A caulking gun holds its cartridge between two cup-shaped caps. This part joins the caps and carries the cartridge.

- Both caps are steel cups with 26.35 mm inside radius and a 1.5 mm corner at the floor. Their floors face each other, 228 mm apart.
- The cups are 14.6 mm deep inside at the rear and 9.9 mm at the front. The part is fixed permanently in both.
- The cartridge is 49 to 50 mm across and 215.5 mm long, and goes in from above.
- Thrust pulls the caps apart with up to 1,000 N along their common axis.
- The empty gun should be light; it gets knocked about on damp sites.
- 300,000 a year.

Loading from above rules out a closed tube, so the part is a half shell, pressed from 0.6 mm S355 strip. Its 26.35 mm outside radius fits the caps for spot welding, and the 51.5 mm bore clears a 50 mm cartridge. At 224.8 mm long it stops short of the caps' corner radii.

The edges end 1 mm below the axis. That is just under a half circle, so the shell comes off the press tool.

The pull acts above the shell, so the edges carry most: 1,000/48 + 1,000 × 17 × 16/2,840 = 117 MPa, well under 355 away from the ribs.

Three ribs, 13 mm wide and 80.5 mm apart, stiffen the sheet round its curve. They are 1.7 mm high at the bottom and fade to 0.3 mm at the edges, where a deeper jog would bend the loaded sheet.

The part in FreeCAD (millimetres):

```python
"""Cradle."""

from math import cos, radians

import FreeCAD as App
import Part
from FreeCAD import Vector

BARREL_L = 231
CAP_D = 55.5
REAR_T, FRONT_T, CAP_BEND = 1.4, 1.6, 1.5  # the caps' sheet and inside radius
CRADLE_T = 0.6
CRADLE_R = CAP_D / 2 - REAR_T
CRADLE_L = BARREL_L - 2 * (FRONT_T + CAP_BEND)
CRADLE_EDGE = -1
RIB_COUNT, RIB_PITCH, RIB_W = 3, 80.5, 13
RIB_H, RIB_EDGE_H = 1.7, 0.3  # the ribs fade toward the cradle's edges

ALONG_X = App.Rotation(Vector(1, 1, 1), 120)  # turns x to y, y to z and z to x


def barrel(length, inset=0):
    """The solid half barrel with its ribs; inset by the sheet, it is the room inside."""
    radius = CRADLE_R - inset
    ribs = [(k - (RIB_COUNT - 1) / 2) * RIB_PITCH for k in range(RIB_COUNT)]
    ends = [-length / 2, *(x + way * RIB_W / 2 for x in ribs for way in (-1, 1)), length / 2]
    parts = []
    for start, end in zip(ends[::2], ends[1::2]):
        cylinder = Part.makeCylinder(radius, end - start)
        cylinder.Placement = App.Placement(Vector(start, 0, 0), ALONG_X)
        parts.append(cylinder)
    for x in ribs:
        sections = []
        for k in range(-4, 5):
            rise = cos(radians(k * 90 / 4)) ** 2
            section = Part.makeCircle(radius + RIB_EDGE_H * rise)
            section.Placement = App.Placement(
                Vector(x + k * RIB_W / 8, 0, (RIB_EDGE_H - RIB_H) * rise), ALONG_X
            )
            sections.append(Part.Wire([section]))
        parts.append(Part.makeLoft(sections, True, False, False, 8))
    body = parts[0].multiFuse(parts[1:])
    below = Part.makeBox(
        length + 20,
        4 * CRADLE_R,
        2 * CRADLE_R,
        Vector(-length / 2 - 10, -2 * CRADLE_R, CRADLE_EDGE - 2 * CRADLE_R),
    )
    return body.common(below)


cradle = barrel(CRADLE_L).cut(barrel(CRADLE_L, CRADLE_T))

result = cradle
Part.show(result)
```
